We need the lid of a robotic mower's sealed electronics hull, 30,000 a year. Millimetres: x from the centre line, y back from the front axle, z from the ground.

The tub ends at z=140 on the line (±72,−142), (±142,−133), (±142,−62), (±116,−48), (±116,52), (±138,68), (±138,335), (±94,432). Its seal lies up to 5 outside that line, among 18 bosses for 4.2 screws.

The outer cover sits on (±157,−100,169), (±157,130,194) and (±136,378,192), and can push back with 90 N. Front tyres, radius 100, begin at x=±168.

Two 8 mm rods end at (±73,225,234); sleeves 16 across climb them to z=224.

Passing through: a 12 mm turning stem at (0,282), 12 mm switches at (±13,389), an 80x34 display at y=338, five cable sockets at y=80, and a computer needing 86x60 at y=134. Hatch pins, 6 mm: (±71,207,245). The shut hatch rests at (±54,350,232.5), held by 6 mm magnets. A stop button slides on two 7 mm posts at (±30,389) and bottoms on their tops, z=238.5. The stem's 48 mm knob stands at z=220.5 and clicks on a sprung 5 mm ball at (0,299).

IP55, outdoors.

The lid has to keep water out while carrying the cover and letting many things through. I mould it in PC-ABS with 3 mm walls, drafted so that it leaves the mould straight.

A 7 mm flange covers the seal. The cover stands on six hollow towers outside the seal line, so their screws never enter the dry space. Shared, 90 N is 15 N each; on a 54 mm tower, 19 mm across at its foot, that bends with under 2 MPa. The 3 mm pad that ties its foot to the lid's wall is weaker: pushed sideways, the same 810 N mm bends its 23 mm width with 23 MPa, still under half of the 50 or so at which PC-ABS yields. Flats beside the front tyres leave 1.3 mm.

The sleeves rise into closed domes, and the rods end in blind holes above them, so neither needs a seal. A wide lead-in lets the lid find the rods blind. The screw bosses round the computer's window are blind too, and a rib joins them to stiffen the edge under its gasket.

The top is flat at z = 220 for the sockets, switches and display. Saddles for the hatch pins stand on it.

The part in FreeCAD (millimetres):

```python
"""Lid."""

import math
import FreeCAD as App
import Part
from FreeCAD import Vector

WALL, LIGHT_WALL = 3, 2.5
COVE, SMALL_COVE, ROOT = 1.5, 1, 0.75  # inside corners of mouldings: between walls, between light or close walls, and at ribs, bosses and seats
GLUE = 0.15
DRAFT, LEAST_DRAFT = math.tan(math.radians(1)), math.tan(math.radians(0.6))
BIG = 4.2
SIDES = (1, -1)
FRONT = App.Placement(Vector(), App.Rotation(Vector(1, 0, 0), 90))  # heights on these run toward -y and +x
SIDE = App.Placement(Vector(), App.Rotation(Vector(1, 1, 1), 120))
WHEEL_R, TYRE_X, TYRE_W = 100, 188.5, 41
HINGE_Y, HINGE_Z, HINGE_D, SADDLE_X = 207, 245, 6, 71
HATCH_REST = (54, 350, 232.5)
CATCH_GAP = 2
BUTTON_Y = 389
POST_X, POST_D, POST_TOP = 30, 7, 238.5  # the button's sleeves hang over two posts, so no water stands in its guides
SWITCH_X = 13
SWITCH_D = 12
TOWERS = [(157, -100, 169), (157, 130, 194), (136, 378, 192)]  # x, y, z of the seat
TYRE_ROOM = 1.3  # between a front tyre and the foot of the tower beside it
RIM = [(0, -142), (72, -142, 150), (142, -133, 18), (142, -62, 9), (116, -48, 12), (116, 52, 12), (138, 68, 12), (138, 335, 40), (94, 432, 25), (0, 432)]
RIM_Z = 140
LID_Z = 220
FLANGE_W = 7
LID_SIDE = [(-160, 100), (-160, 142.5), (62, LID_Z, 30), (404, LID_Z, 6), (445, 158.5), (445, 100)]
LID_FRONT = [(0, 100), (150, 100), (150, 168), (78, LID_Z, 8), (0, LID_Z)]
LID_SCREWS = [(36, -152.5), (102, -148.8), (152.5, -76), (126.5, 10), (148.5, 95), (148.5, 190), (148.5, 285), (120, 400), (45, 442.5)]
PORTS = {"Motor": (12, 1, 16, 24), "Lid": (8, 0.5, 11, 19), "Antenna": (6.35, 0.7, 8, 16)}
LID_PORTS, ANTENNA_PORT, PORT_Y = {"rain": -48, "charge": -24, "camera": 0, "headlight": 48}, 24, 80
SPREADER_Y = 134
SPREADER_Z = 222
SPREADER_WINDOW = (86, 60)
SPREADER_SEAL_W = 7
SPREADER_RIB_Z, SPREADER_RIB_T = 208, 1.8  # a rib under the lid backs the gasket, and joins the four bosses
SPREADER_SCREWS = [(57, SPREADER_Y + s * 26) for s in SIDES]
DISPLAY_Y, DISPLAY_WINDOW = 338, (80, 34)
DECK_Y = 200
FLOAT = 8
CUP_TOP = 198
ROD_AT = (73, 25)
ROD_D = 8
ROD_L = 140
ROD_Z = 94
ROD_FLOAT = 1  # both rods guide; the right one stands in slots, and finds the pitch of the bushes by itself
ROD_END_GAP = 2.8
ROD_LEAD_IN = 2  # the lid finds the rods blind
SLEEVE_Z = (143, 215)
SLEEVE_BUSH = (15, 1, 9)
SLEEVE_WELL = 18.4
CAM_Y = 282
CAM_TURN = 300
CAM_STEPS = 8
STEM_D = 12
KNOB_D, KNOB_Z, DETENT_R, BALL_D, DETENT_FLOOR, DETENT_MOUTH = 48, 220.5, 17, 5, 209, 224.9  # the well opens under the knob, above the water on the lid


def both(half):
    """A whole outline from its left half; a point on the centre line without a radius is no corner."""
    return [p for p in half if p[0] or len(p) > 2] + [(-p[0], *p[1:]) for p in half[::-1] if p[0]]


def oblong(u0, u1, v0, v1, r=0):
    return [(u0, v0, r), (u1, v0, r), (u1, v1, r), (u0, v1, r)]


def pairs(places):
    return [(s * p[0], *p[1:]) for p in places for s in SIDES]


def border(points, inset=0, h=0):
    """The lines and arcs of an outline of (u, v, corner radius) at height h, moved inward by inset."""
    spots = [Vector(p[0], p[1], h) for p in points]
    inward = Vector(0, 0, math.copysign(1, sum(a.cross(b).z for a, b in zip(spots, spots[1:] + spots[:1]))))
    corners = []
    for k, spot in enumerate(spots):
        a, b = (spot - spots[k - 1]).normalize(), (spots[(k + 1) % len(spots)] - spot).normalize()
        spot = spot + inward.cross(a + b) * (inset / (1 + a.dot(b)))
        r = points[k][2] if len(points[k]) > 2 else 0
        r = r and r - math.copysign(1, a.cross(b).dot(inward)) * inset
        half = a.getAngle(b) / 2
        reach = r * math.tan(half)
        middle = spot + (b - a) * (r * math.tan(half / 2) / (2 * math.cos(half)))
        corners.append((spot - a * reach, a, middle, spot + b * reach, r))
    edges = []
    for (start, _, middle, end, r), (following, onward, *_) in zip(corners, corners[1:] + corners[:1]):
        assert (following - end).dot(onward) > 0, f"no room for the radii near {end}"
        if r:
            edges.append(Part.Arc(start, middle, end).toShape())
        edges.append(Part.LineSegment(end, following).toShape())
    return edges


def outline(points, inset=0, h=0):
    return Part.Face(Part.Wire(border(points, inset, h)))


def prism(points, h0, h1, plane=App.Placement(), inset=0):
    return outline(points, inset, h0).extrude(Vector(0, 0, h1 - h0)).transformed(plane.toMatrix())


def drafted(points, h0, h1, inset=0, draft=DRAFT):
    """The outline at h0, narrowing toward h1."""
    rims = [border(points, inset, h0), border(points, inset + abs(h1 - h0) * draft, h1)]
    faces = [Part.Face(Part.Wire(rim)) for rim in rims]
    for a, b in zip(*rims):
        a0, a1 = [v.Point for v in a.Vertexes]
        b0, b1 = [v.Point for v in b.Vertexes]
        if isinstance(a.Curve, Part.Circle):
            faces.append(Part.makeLine(a0, b0).revolve(a.Curve.Center, a.Curve.Axis, math.degrees(a.Length / a.Curve.Radius)))
        else:
            faces.append(Part.Face(Part.makePolygon([a0, a1, b1, b0, a0])))
    return Part.makeSolid(Part.Shell(faces))


def turned(profile, at=(0, 0)):
    """A body of revolution from its half section (radius, height, corner radius)."""
    section = outline(profile).transformed(FRONT.toMatrix())
    return section.revolve(Vector(0, 0, 0), Vector(0, 0, 1), 360).translated(Vector(*at, 0))


def peg(d, h0, h1, at=(0, 0), draft=DRAFT):
    """A boss or a cored hole: d across at h0, narrowing toward h1; a negative draft widens it."""
    return turned([(0, h0), (d / 2, h0), (d / 2 - abs(h1 - h0) * draft, h1), (0, h1)], at)


def rod(d, h0, h1, at=(0, 0)):
    return Part.makeCylinder(d / 2, h1 - h0, Vector(*at, h0))


def block(x0, x1, y0, y1, z0, z1):
    return prism(oblong(x0, x1, y0, y1), z0, z1)


def pilot(size, seat, end, at=(0, 0)):
    """The cored hole for a thread-forming screw, with a lead-in."""
    way, r = math.copysign(1, end - seat), 0.4 * size
    return turned([(0, seat), (r + 0.4, seat), (r, seat + way * 0.5), (r - abs(end - seat) * LEAST_DRAFT, end), (0, end)], at)


def clearance(size, h0, h1, at=(0, 0)):
    return rod(size + 0.4, h0, h1, at)


def within(body, shapes):
    """Bosses and ribs, cut off where they would come through a wall."""
    return [solid for shape in shapes for solid in shape.common(body).Solids]


def notches(body):
    """The sharp inside corners of a body."""
    sides = {}
    for face in body.Faces:
        for edge in face.Edges:
            if not edge.Degenerated:
                middle = edge.discretize(3)[1]
                normal = face.normalAt(*face.Surface.parameter(middle))
                sides.setdefault(edge.hashCode(), []).append((edge, middle, normal))
    found = []
    for (edge, middle, one), *others in sides.values():
        if others and one.cross(others[0][2]).Length > 0.3:
            # beside an inside corner, a step out of one face and back through the other ends in the material
            if body.isInside(middle + (one - others[0][2]) * 0.02, 1e-6, False):
                found.append(edge)
    return found


def level(edges, height):
    """Those that lie flat at this height."""
    return [edge for edge in edges if all(abs(p.z - height) < 0.01 for p in edge.discretize(3))]


def rods():
    return pairs([(ROD_AT[0], DECK_Y + ROD_AT[1])])


def rod_seats(play, mouth, floor):
    """The blind holes of the two guide rods, narrowing from the mouth to the floor."""
    (left, (x, y)), r = rods(), (ROD_D + play) / 2
    return [peg(2 * r, floor, mouth, left, draft=-LEAST_DRAFT), drafted(oblong(x - r - ROD_FLOAT / 2, x + r + ROD_FLOAT / 2, y - r, y + r, r - 0.1), floor, mouth, draft=-LEAST_DRAFT)]


def sleeve_well(end, mouth, wall=0):
    """The room for a sleeve of the motor cup at an end of its travel, or the wall round that room."""
    r, end = SLEEVE_WELL / 2 + wall, end + math.copysign(wall, end - mouth)
    return [turned([(0, end), (r, end, SMALL_COVE + wall), (r + abs(mouth - end) * DRAFT, mouth), (0, mouth)], at) for at in rods()]


def lid_body(wall=0):
    walls = drafted(both(RIM), RIM_Z - 2 * wall, 230, wall - 2 * wall * DRAFT)
    return walls.common(prism(LID_SIDE, -170, 170, SIDE, wall)).common(prism(both(LID_FRONT), 200, -500, FRONT, wall)).Solids[0]


def tower(x, y, z, wall=0):
    return peg(19 - 1.7 * wall, RIM_Z, z - wall, (x, y), draft=2 * DRAFT)


def about_spreader(size, r, more=0):
    x, y = size[0] / 2 + more, size[1] / 2 + more
    return oblong(-x, x, SPREADER_Y - y, SPREADER_Y + y, r)


under, cam, (x_rest, y_rest, z_rest) = LID_Z - WALL, (0, CAM_Y), HATCH_REST
detent, posts, highest = (0, CAM_Y + DETENT_R), pairs([(POST_X, BUTTON_Y)]), SLEEVE_Z[1] + SLEEVE_BUSH[1] + FLOAT
rod_top = ROD_Z + ROD_L + ROD_END_GAP
r_pin, r_stem, rests = HINGE_D / 2, STEM_D / 2, pairs([(x_rest, y_rest)])
pads = [drafted(oblong(s * (x - 22), s * (x + 12), y - 11.5, y + 11.5, 8), RIM_Z, RIM_Z + WALL) for x, y, _ in TOWERS for s in SIDES]

lid = lid_body()
lid = lid.fuse([drafted(both(RIM), RIM_Z, RIM_Z + WALL, -FLANGE_W), *[peg(11, RIM_Z, RIM_Z + WALL, at) for at in pairs(LID_SCREWS)], *pads]).removeSplitter()
lid = lid.fuse([tower(*place) for place in pairs(TOWERS)] + sleeve_well(highest, CUP_TOP, LIGHT_WALL)).removeSplitter()
lid = lid.makeFillet(COVE, level(notches(lid), RIM_Z + WALL))
lid = lid.cut([lid_body(WALL), *[tower(*place, WALL) for place in pairs(TOWERS)]]).removeSplitter()
lid = lid.makeFillet(COVE, [edge for edge in notches(lid) if RIM_Z + 2 <= edge.discretize(3)[1].z <= LID_Z])

ribs = [drafted(oblong(x - 0.8, x + 0.8, y - s * 2.2, y - s * 7), RIM_Z - 2.5, 190, draft=-LEAST_DRAFT).cut(block(x - 2, x + 2, y, y - s * 3.3, RIM_Z - 4, RIM_Z))
        for x in (-20, 20) for s, y in ((-1, RIM[0][1]), (1, RIM[-1][1]))]
pegs = within(lid_body(WALL / 2), ribs)  # their feet locate the lid in the tub
inside = [peg(STEM_D + 8, under - 5, under + 1, cam, draft=-DRAFT), peg(9, DETENT_FLOOR - 2, under + 1, detent, draft=-DRAFT)]
inside += [turned([(0, SPREADER_Z - 14.5), (4.4, SPREADER_Z - 14.5), (4.6, under + 1), (4.4, SPREADER_Z), (0, SPREADER_Z)], at) for at in pairs(SPREADER_SCREWS)]
rib = about_spreader((2 * SPREADER_SCREWS[0][0], SPREADER_WINDOW[1] + SPREADER_SEAL_W), SPREADER_SEAL_W)
inside += [drafted(rib, SPREADER_RIB_Z, under + 1, -SPREADER_RIB_T / 2, draft=-LEAST_DRAFT).cut(drafted(rib, SPREADER_RIB_Z, under + 1, SPREADER_RIB_T / 2, draft=LEAST_DRAFT))]
outside = [drafted(oblong(s * SADDLE_X - 1.5, s * SADDLE_X + 1.5, HINGE_Y - 9, HINGE_Y + 9), HINGE_Z + 2.5, LID_Z - 1, draft=-DRAFT) for s in SIDES]
outside += [peg(10.4, z_rest, LID_Z - 1, at, draft=-DRAFT) for at in rests] + [peg(7.6, DETENT_MOUTH, LID_Z - 1, detent, draft=-DRAFT)]
outside += [peg(14, rod_top + LIGHT_WALL, LID_Z - 1, at, draft=-DRAFT) for at in rods()] + [peg(POST_D, LID_Z - 1, POST_TOP, at, draft=LEAST_DRAFT) for at in posts]
outside += [peg(STEM_D + 6, KNOB_Z, LID_Z - 1, cam)]  # the knob stands on it, and the cam hangs from the knob
lid = lid.fuse(pegs + inside + outside).removeSplitter()
lid = lid.makeFillet(ROOT, level(notches(lid), under))

saddle = [(HINGE_Y - r_pin - 0.5, HINGE_Z + 3), (HINGE_Y - r_pin - 0.15, HINGE_Z - r_pin - 0.1, r_pin), (HINGE_Y + r_pin + 0.15, HINGE_Z - r_pin - 0.1, r_pin), (HINGE_Y + r_pin + 0.5, HINGE_Z + 3)]
holes = [prism(saddle, -80, 80, SIDE)] + [clearance(BIG, RIM_Z - 1, RIM_Z + 4, at) for at in pairs(LID_SCREWS)] + [clearance(BIG, z - 4, z + 1, (x, y)) for x, y, z in pairs(TOWERS)]
holes += [drafted(oblong(s * (TYRE_X - TYRE_W / 2 - TYRE_ROOM), s * TYRE_X, -2 * WHEEL_R, 0), RIM_Z, RIM_Z + 2 * WALL, draft=-DRAFT) for s in SIDES]  # flats beside the tyres
holes += sleeve_well(highest, CUP_TOP) + rod_seats(0.1, highest - 1, rod_top) + [peg(3.4, under, POST_TOP - 2, at, draft=LEAST_DRAFT) for at in posts]
holes += [peg(ROD_D + 2 * ROD_LEAD_IN, highest, highest + ROD_LEAD_IN + 0.5, at, draft=1) for at in rods()]
holes += [rod(SWITCH_D + 0.2, under - 1, LID_Z + 1, at) for at in pairs([(SWITCH_X, BUTTON_Y)])]
holes += [turned([(0, under - 6), (r_stem + 1.65, under - 6), (r_stem + 1.6, under - 2.2), (r_stem + 0.2, under - 2.2), (r_stem + 0.15, LID_Z + 1), (0, LID_Z + 1)], cam)]
holes += [peg(6 + GLUE, z_rest - CATCH_GAP, under - 1, at, draft=-LEAST_DRAFT) for at in rests]
holes += [peg(BALL_D + 0.2, DETENT_FLOOR, DETENT_MOUTH + 1, detent, draft=-LEAST_DRAFT)] + [pilot(BIG, SPREADER_Z, SPREADER_Z - 12, at) for at in pairs(SPREADER_SCREWS)]
holes += [rod(PORTS["Lid"][0] + 0.2, under - 1, LID_Z + 1, (x, PORT_Y)) for x in LID_PORTS.values()] + [rod(PORTS["Antenna"][0] + 0.15, under - 1, LID_Z + 1, (ANTENNA_PORT, PORT_Y))]
holes += [prism(about_spreader(SPREADER_WINDOW, 3), under - 1, LID_Z + 1)]
holes += [prism(oblong(-DISPLAY_WINDOW[0] / 2, DISPLAY_WINDOW[0] / 2, DISPLAY_Y - DISPLAY_WINDOW[1] / 2, DISPLAY_Y + DISPLAY_WINDOW[1] / 2, 2), under - 1, LID_Z + 1)]
tick = block(KNOB_D / 2 + 1, KNOB_D / 2 + 6, -0.6, 0.6, LID_Z - 0.5, LID_Z + 1)  # one for each 5 mm of cutting height
holes += [tick.rotated(Vector(0, 0, 0), Vector(0, 0, 1), 120 + k * CAM_TURN / CAM_STEPS).translated(Vector(*cam, 0)) for k in range(CAM_STEPS + 1)]
lid = lid.cut(holes).removeSplitter()

result = lid
Part.show(result)
```
